A brake piston is drawn back by a thin spring disc, and this part holds the disc's outer edge down on the piston. Taking the piston's ledge as datum, the disc is 0.8 mm thick and 148 across. The ledge is flat from 124 outward, with a rounded inner edge, and ends at a wall 150 across. Twelve M5 threads lie on a 136 circle, for button heads 9.5 across. The disc's inner edge is fixed 0.2 mm below the ledge, and up to 0.45 below it when the brake closes. The joint passes 425 N m. There is 17 mm of height above the ledge, in gear oil, and 60 pieces are needed a year.

Twelve screw heads alone would grip the thin disc only in spots, so a continuous ring spreads their force. It is C45, 2 mm thick, 148 outside and 124 inside. That covers the disc wherever it lies on the ledge's flat, and stays 1 mm clear of the wall. The 12 mm width leaves 1.25 mm on each side of a screw head.

The torque comes to 425 / 0.068 = 6.3 kN round the screw circle, or about 520 N at each screw, carried by the grip between disc and ledge.

The disc always bends down, away from this ring and over the ledge's rounded edge. The ring's own inner edge can therefore stay square, and the part is simply laser-cut and deburred, with twelve 5.5 mm holes.

CAD program (OpenSCAD, mm):

```openscad
// Rotary outer backing. z = 0 is its underside, which lies on the spring disc, 0.8 above the piston's ledge.

$fn = 192;

CLEARANCE = 5.5;  // for an M5 screw
rim = 150;  // inside diameter of the wall round the piston's ledge
BACKING_WIDTH = 12;
BACKING_T = 2;
SPRING_SCREWS = 12;  // count round this ring
piston_circle = rim - 2 - BACKING_WIDTH;
eps = 0.01;

module disc(d, bore) {
    difference() {
        circle(d = d);
        circle(d = bore);
    }
}

module ring() {
    d = piston_circle;
    difference() {
        linear_extrude(BACKING_T)
            disc(d + BACKING_WIDTH, d - BACKING_WIDTH);
        for (k = [0 : SPRING_SCREWS - 1])
            rotate([0, 0, 360 * k / SPRING_SCREWS])
                translate([d / 2, 0, -eps])
                    cylinder(d = CLEARANCE, h = BACKING_T + 2 * eps);
    }
}

ring();
```
